This part hangs a harmonica holder round the player's neck, with room for a neck and collar 150 mm wide, and ends in two pivots on the chest, where M4 screws with 12 mm washers clamp it with 1,000 N against the eyes of a front frame whose outer faces stand 92 mm either side of the middle. Measured from the pivot axis, the folded frame's square end, 125 mm wide, reaches 172 mm, and a straight lip 144 mm long covers 168 to 177 mm and must land on a soft sleeve, 6 mm outside and 172 mm long, which is pushed onto the part's back from one end. Each pivot passes on 0.43 N m; the part meets sweat, should be as light as possible, and is needed 60,000 times a year.

A single bent wire does the whole job: back, legs and pivot eyes, with no welds. In 3 mm S355 the pivot moment gives 430 / 2.65 = 162 MPa, under half of yield. Zinc plating resists the sweat.

The wire's centres are 187 mm apart, which puts its inner faces at 92 mm, flat against the frame's eyes. The back is a shallow arc from 162 mm at the legs to 190 mm at the crown. At 72 mm from the middle it is 174 mm from the pivots, so the ends of the lip land on it. A half circle of the same depth would cross the frame's corners.

Each end curls to a 4.3 mm bore for the M4 screw and measures 10.3 mm outside, so the washer covers it. A straight 6 mm tail closes the eye to a teardrop with a gap under 1 mm. The ends stay open as hooks until the sleeve is on. The wire ends are chamfered 0.3 mm.

CAD program (CadQuery, mm):

```python
"""Neck bow."""

import math

import cadquery as cq

WIRE = 3
BEND_R = 4.5
EYE_R = 3.65  # its bore of 4.3 is the close clearance hole for M4
EYE_WRAP = 213  # closed to a teardrop, which keeps the screw captive
EYE_TAIL = 6
END_CHAMFER = 0.3
BOW_SPAN = 187
BOW_LEG = 162
BOW_RISE = 28
BOW_X = BOW_SPAN / 2


def eye_points(x):
    """The centre line of an eye round the X axis: tail end, curl end, curl middle and curl start."""
    end = math.radians(90 - EYE_WRAP)
    middle = math.radians(90 - EYE_WRAP / 2)
    curl_end = cq.Vector(x, EYE_R * math.cos(end), EYE_R * math.sin(end))
    tail_end = curl_end + cq.Vector(0, math.sin(end), -math.cos(end)) * EYE_TAIL
    curl_middle = cq.Vector(x, EYE_R * math.cos(middle), EYE_R * math.sin(middle))
    return tail_end, curl_end, curl_middle, cq.Vector(x, 0, EYE_R)


def bow_path():
    line = cq.Edge.makeLine
    arc = cq.Edge.makeThreePointArc

    # the bends touch the legs and the inside of the bow's arc
    bow_r = (BOW_X**2 + BOW_RISE**2) / (2 * BOW_RISE)
    bow_y = bow_r - BOW_LEG - BOW_RISE
    bend_x = BOW_X - BEND_R
    bend_y = bow_y - math.sqrt((bow_r - BEND_R) ** 2 - bend_x**2)
    bend_angle = math.atan2(bend_y - bow_y, bend_x)

    def bend_point(side, angle):
        return cq.Vector(
            side * (bend_x + BEND_R * math.cos(angle)),
            bend_y + BEND_R * math.sin(angle),
            EYE_R,
        )

    left_leg, left_bend, left_arc = [bend_point(-1, a) for a in (0, bend_angle / 2, bend_angle)]
    right_leg, right_bend, right_arc = [bend_point(1, a) for a in (0, bend_angle / 2, bend_angle)]
    left_tail, left_end, left_middle, left_top = eye_points(-BOW_X)
    right_tail, right_end, right_middle, right_top = eye_points(BOW_X)

    return cq.Wire.assembleEdges(
        [
            line(left_tail, left_end),
            arc(left_end, left_middle, left_top),
            line(left_top, left_leg),
            arc(left_leg, left_bend, left_arc),
            arc(left_arc, cq.Vector(0, -BOW_LEG - BOW_RISE, EYE_R), right_arc),
            arc(right_arc, right_bend, right_leg),
            line(right_leg, right_top),
            arc(right_top, right_middle, right_end),
            line(right_end, right_tail),
        ]
    )


path = bow_path()
tail_end, curl_end, _, _ = eye_points(-BOW_X)

wire = (
    cq.Workplane(cq.Plane(origin=tail_end, xDir=(1, 0, 0), normal=curl_end - tail_end))
    .circle(WIRE / 2)
    .sweep(path)
    .faces("%PLANE")
    .edges()
    .chamfer(END_CHAMFER)
)

result = wire
```
